This piece is the cable-bearing edge of a bracket that fills the inside corner between two ladder runways. Distances run from the corner where the two side-rail faces meet at 90 degrees.

- Guide cables through 90 degrees with an inside radius of at least 250 mm.
- Lie flat against both side rails at its ends, where a 25.4 mm wide clamp grips it about 354 mm from the corner. Allow the clamp some sideways shift to miss a rung.
- The clamp spans this piece and the runway's 9.53 x 38.1 mm side rail as a pair of equal outside size.
- On the diagonal, a 38.1 mm wide strut meets its back 130.4 mm from the corner.
- A brace tip meets its back on each side, 237.9 mm along the side rail and 9.53 mm out from it.
- Reach at most 450 mm along each runway.
- Carry 200 N at mid-curve, where the strut stops it twisting.
- Dry indoor air; joined to its neighbours for good.
- 10,000 a year.

The contact points settle the curve. An arc tangent to both side rails and passing 130.4 mm from the corner has a back radius of 130.4 / 0.4142 = 314.8 mm, and it also passes through both brace tips. The clamp settles the section: 9.53 x 38.1 mm, like the runway's tube.

I use S235 tube with a 1.6 mm wall, which bends and welds well. The centre-line radius is 310 mm, so the inner face has 305 mm, above the 250 mm asked for. Bending across the thin side stretches the outer wall only 1.5%.

A 78.4 mm straight follows the arc at each end. It gives the bender a grip and lets the clamp shift 53 mm in all. The reach is 393.2 mm.

Taken as a beam between clamps 500 mm apart, the rail sees 25 N m under 200 N, or about 23 MPa. The ends are left open, so that the wash before coating can drain.

The part in FreeCAD (millimetres):

```python
"""Curved rail.

The origin is on the centre line, at mid-curve and mid-height; the corner of the side rails lies at y = 135.1.
"""

import math

import FreeCAD as App
import Part
from FreeCAD import Vector

TUBE_W = 9.53
TUBE_H = 38.1
TUBE_WALL = 1.6  # the nearest stock wall to 0.065 inch
TUBE_CORNER = 2
REACH = 393.2  # from the corner to each end of the rail
RAIL_R = 310  # on the centre line
RAIL_TURN = 90
RAIL_BACK_R = RAIL_R + TUBE_W / 2
RAIL_STRAIGHT = REACH - RAIL_BACK_R


def tube_section(inset=0):
    r = TUBE_CORNER - inset
    y = TUBE_W / 2 - inset
    z = TUBE_H / 2 - inset
    yc = y - r
    zc = z - r
    ym = yc + r * math.sqrt(0.5)
    zm = zc + r * math.sqrt(0.5)
    curves = [
        Part.LineSegment(Vector(0, y, -zc), Vector(0, y, zc)),
        Part.Arc(Vector(0, y, zc), Vector(0, ym, zm), Vector(0, yc, z)),
        Part.LineSegment(Vector(0, yc, z), Vector(0, -yc, z)),
        Part.Arc(Vector(0, -yc, z), Vector(0, -ym, zm), Vector(0, -y, zc)),
        Part.LineSegment(Vector(0, -y, zc), Vector(0, -y, -zc)),
        Part.Arc(Vector(0, -y, -zc), Vector(0, -ym, -zm), Vector(0, -yc, -z)),
        Part.LineSegment(Vector(0, -yc, -z), Vector(0, yc, -z)),
        Part.Arc(Vector(0, yc, -z), Vector(0, ym, -zm), Vector(0, y, -zc)),
    ]
    return Part.Wire([c.toShape() for c in curves])


section = Part.makeFace([tube_section(), tube_section(TUBE_WALL)], "Part::FaceMakerBullseye")

centre = Vector(0, -RAIL_R, 0)
axis = Vector(0, 0, -1)
curve = section.revolve(centre, axis, RAIL_TURN / 2)
straight = section.extrude(Vector(RAIL_STRAIGHT, 0, 0)).rotated(centre, axis, RAIL_TURN / 2)

half = curve.fuse(straight)
rail = half.fuse(half.mirror(Vector(0, 0, 0), Vector(1, 0, 0))).removeSplitter()

result = rail
Part.show(result)
```
